Needed: 800 rings a year, two for each rotor of a servo motor. One sits against each end of the magnet core and gives the balancer metal to drill away.

- Seat on the steel shaft: 42.08 mm ± 0.008, 6 mm long, ending at the 45 mm core.
- Magnets beside it lie between 45 and 53 mm diameter, with north and south poles in turn; the ring must not short them.
- The finished rotor passes through the stator's bore, 55 mm.
- It must stay tight without any added fastener up to 4000 rpm and 100 °C.

A steel ring here would bridge north and south poles at their ends, so the metal must be non-magnetic. Brass is dense, drills cleanly and turns quickly from bar.

The bore is 42 mm H7, which leaves 0.047 to 0.088 mm of interference on the seat. Brass grows more than steel: over 80 °C the fit loses 42 × 9e-6 × 80 = 0.03 mm, so even the loosest pair still grips at 100 °C. Heated to 160 °C the ring opens by about 0.12 mm and drops on. Chamfers at both ends of the bore lead it in, so it can't be fitted the wrong way round.

At 53 mm the outside matches the magnets and clears the 55 mm bore by 1 mm all round. The width is 5 mm, which gives 35 g of brass for balancing.

CAD program (FreeCAD, mm):

```python
"""Balance ring."""

import FreeCAD as App
import Part
from FreeCAD import Vector

LEAD = 0.5  # lead-in chamfer
BALANCE_BORE = 42
BALANCE_D = 53
BALANCE_T = 5


def half_section(corners):
    """The section of a round piece, from corners (diameter, z)."""
    points = [Vector(d / 2, 0, z) for d, z in corners]
    return Part.Face(Part.makePolygon(points + points[:1]))


bore = BALANCE_BORE
outside = BALANCE_D
length = BALANCE_T
edge = LEAD

ring = half_section([
    (bore + 2 * edge, 0),
    (outside, 0),
    (outside, length),
    (bore + 2 * edge, length),
    (bore, length - edge),
    (bore, edge),
]).revolve(Vector(0, 0, 0), Vector(0, 0, 1), 360)

result = ring
Part.show(result)
```
